The tables of a hand mangle are 704 mm long and 332 mm wide, each glued from two beech boards 16 mm thick with the grain lengthwise. Two of these pieces run across the underside of each table to keep it flat.

- They must bridge the glue joint, which is in the middle of the width.
- Damp linen changes the wood's moisture by about 4%, and the boards must be free to swell across their width.
- Someone leans on the outer edge with 300 N. The table is held 56 mm in from that edge.
- Pilot holes in the boards may be 13 mm deep at most.
- Hands reach under the table to lift it, so no sharp ends and nothing that sticks out.
- 1,600 a year.

Beech again, sawn to 22 x 22 mm with the grain along the batten and varnished like the table. The lean makes 300 N x 56 mm = 17 Nm; shared by two battens, that is about 5 MPa.

Glue would be wrong, since the batten hardly changes in length while the boards swell. Two screws hold it, 150 mm apart, one on each side of the joint. Over that distance beech moves about 150 x 0.4% x 4 = 2.4 mm. The inner screw has a round hole and fixes the position. The outer one sits in a slot with 6 mm of travel, countersunk along its length, so the head slides with the board.

A 35 mm screw through 22 mm of batten leaves 13 mm in the board, all that the pilot holes allow. The batten is 295 mm long, short of both table edges, and its ends slope back by 30 degrees where hands reach in.

CAD program (CadQuery, mm):

```python
"""Batten."""

from math import radians, tan
import cadquery as cq

BATTEN_W = 22
BATTEN_H = 22
BATTEN_Y0 = 130
BATTEN_Y1 = 425
BATTEN_SLOPE = 30
BATTEN_SCREWS, BATTEN_SLOT = (205, 355), 6  # the outer screw slides as the boards swell
WOOD_D = 4
WOOD_CLEAR = 4.5

rake = BATTEN_H * tan(radians(BATTEN_SLOPE))
inner, outer = BATTEN_SCREWS

result = (
    cq.Workplane("YZ")
    .polyline([(BATTEN_Y0, 0), (BATTEN_Y0 + rake, -BATTEN_H), (BATTEN_Y1 - rake, -BATTEN_H), (BATTEN_Y1, 0)])
    .close()
    .extrude(BATTEN_W / 2, both=True)
    # screw hole and slot, countersunk from below
    .copyWorkplane(cq.Workplane("XY"))
    .moveTo(0, inner)
    .circle(WOOD_CLEAR / 2)
    .moveTo(0, outer)
    .slot2D(BATTEN_SLOT + WOOD_CLEAR, WOOD_CLEAR, 90)
    .cutBlind(-BATTEN_H)
    .faces("<Z")
    .edges("%CIRCLE")
    .chamfer(WOOD_D - WOOD_CLEAR / 2)
)
```
